Please design the intermediate shaft of a small three-stage spur gearbox. Heights are from the outer face of its lower bearing.

- Two 6 × 13 × 5 mm ball bearings, at 0 to 5 and 27 to 32 mm. Their outer rings slide in the case, so the inner rings must be tight on the shaft.
- A 4 mm thick wheel with a 7 mm hexagonal bore, at 8 to 12 mm, pushed on from below. It brings in 1.43 N m at peak, in both directions.
- A 72-tooth wheel, module 0.8, 20° pressure angle, toothed from 23 to 26.5 mm, on an axis 38.4 mm away. The shaft drives it at 3 to 1.

Between 14.7 and 23 mm a turning part of that wheel passes, so stay within 10 mm of the axis there. The shaft runs at up to 1,000 rpm in grease. We need 160 a year.

A 3 to 1 ratio against 72 teeth means 24 teeth of module 0.8, and 0.8 × (72 + 24) / 2 gives the 38.4 mm centre distance. The pitch diameter is only 19.2 mm, so the pinion is cut in one piece with the shaft.

At peak its teeth carry 1.43 N m / 9.6 mm = 149 N. On the 3.5 mm face that bends the roots to about 160 MPa, which suits 42CrMo4 with hardened teeth. The blank is turned, the hexagon milled, the teeth hobbed, and both journals ground last and in line.

The journals are 6.005 mm, a light press in the bearings. The hexagon's corners above the lower bearing and an 8 mm step below the upper one touch only the inner rings. The hexagon is 6.95 mm across flats and slides into the wheel's bore. It runs on 3 mm below the wheel, so the wheel is bonded on with retaining compound, which keeps it up against its seat and fills the 0.05 mm of play. Above it a 12 mm collar gives the wheel a face to seat on, and it stays well inside the 10 mm radius where the neighbour turns.

The part in FreeCAD (millimetres):

```python
"""Lay shaft. The outer face of its lower bearing lies at z = 3, so each z is the brief's height plus 3."""

import math
import FreeCAD as App
import Part
from FreeCAD import Vector

BEARINGS = {623: (3, 10, 4), 686: (6, 13, 5), 688: (8, 16, 5), 6802: (15, 24, 5), 6806: (30, 42, 7)}
LEAD_IN = 0.3
TIGHT_JOURNAL = {number: bore + (0.01 if bore > 18 else 0.005) for number, (bore, _, _) in BEARINGS.items()}  # k5
LAY_PINION = (0.8, 24, 0)
BACKLASH = 0.05
FLOOR = 3
SEAT_Z = 8
LID_Z = 30
LAY_PINION_Z = (26, 29.5)
MOTOR_WHEEL_Z = (11, 15)
HEX_AF, HEX_PLAY = 7, 0.025


def polar(radius, angle, z):
    return Vector(radius * math.cos(math.radians(angle)), radius * math.sin(math.radians(angle)), z)


def stepped(steps, end):
    """Half outline (r, z) through steps of (z from, diameter); the edges that lead are chamfered."""
    points = []
    for k, (z0, d) in enumerate(steps):
        z1 = steps[k + 1][0] if k + 1 < len(steps) else end
        for z, other, along in ((z0, k - 1, 1), (z1, k + 1, -1)):
            stands = d - steps[other][1] if 0 <= other < len(steps) else 9
            broken = stands > 0.9 and z1 - z0 > 0.9
            points += [(d / 2 - LEAD_IN, z), (d / 2, z + along * LEAD_IN)][::along] if broken else [(d / 2, z)]
    return points


def turned(outer):
    """A body of revolution about z inside a half outline."""
    outline = [(0, outer[0][1])] + outer + [(0, outer[-1][1])]
    points = [Vector(r, 0, z) for r, z in outline]
    face = Part.Face(Part.makePolygon(points + points[:1]))
    return face.revolve(Vector(0, 0, 0), Vector(0, 0, 1), 360)


def tip_d(gear):
    module, teeth, shift = gear
    return module * (teeth + 2 + 2 * shift)


def toothed(gear, z0, z1):
    """A solid gear: 20 degree involutes, one tooth on +x."""
    module, teeth, shift = gear
    pressure, pitch_r = math.radians(20), module * teeth / 2
    base, root, tip = pitch_r * math.cos(pressure), pitch_r + module * (shift - 1.25), tip_d(gear) / 2
    involute = lambda a: math.tan(a) - a
    half = (module * (math.pi / 2 + 2 * shift * math.tan(pressure)) - BACKLASH) / (2 * pitch_r) + involute(pressure)
    flank = [(r, math.degrees(half - involute(math.acos(min(base / r, 1))))) for r in (root + (tip - root) * k / 4 for k in range(5))]
    edges = []
    for k in range(teeth):
        turn = 360 * k / teeth
        rising = [polar(r, turn - a, z0) for r, a in flank]
        falling = [polar(r, turn + a, z0) for r, a in flank[::-1]]
        for points in (rising, falling):
            curve = Part.BSplineCurve()
            curve.interpolate(points)
            edges.append(curve.toShape())
            if points is rising:
                edges.append(Part.Arc(rising[-1], polar(tip, turn, z0), falling[0]).toShape())
        next_root = polar(root, turn + 360 / teeth - flank[0][1], z0)
        edges.append(Part.LineSegment(falling[-1], next_root).toShape())
    return Part.Face(Part.Wire(edges)).extrude(Vector(0, 0, z1 - z0))


LAY_END = LID_Z + BEARINGS[686][2]
# the 12 mm step runs on through the pinion
LAY_SHAFT = stepped([(FLOOR, TIGHT_JOURNAL[686]), (SEAT_Z, 8), (MOTOR_WHEEL_Z[1], 12), (LAY_PINION_Z[1], 8), (LID_Z, TIGHT_JOURNAL[686])], LAY_END)
LAY_HEX = (SEAT_Z, MOTOR_WHEEL_Z[1])

shaft = turned(LAY_SHAFT)

# hexagon for the motor wheel, with a corner on +x
hex_r = (HEX_AF / 2 - HEX_PLAY) / math.cos(math.radians(30))
hex_height = LAY_HEX[1] - LAY_HEX[0]
corners = [polar(hex_r, 60 * k, LAY_HEX[0]) for k in range(6)]
hexagon = Part.Face(Part.makePolygon(corners + corners[:1])).extrude(Vector(0, 0, hex_height))
ring = Part.makeCylinder(4.5, hex_height, Vector(0, 0, LAY_HEX[0])).cut(hexagon)
shaft = shaft.cut(ring).removeSplitter()

shaft = shaft.fuse(toothed(LAY_PINION, *LAY_PINION_Z)).removeSplitter()

result = shaft
Part.show(result)
```
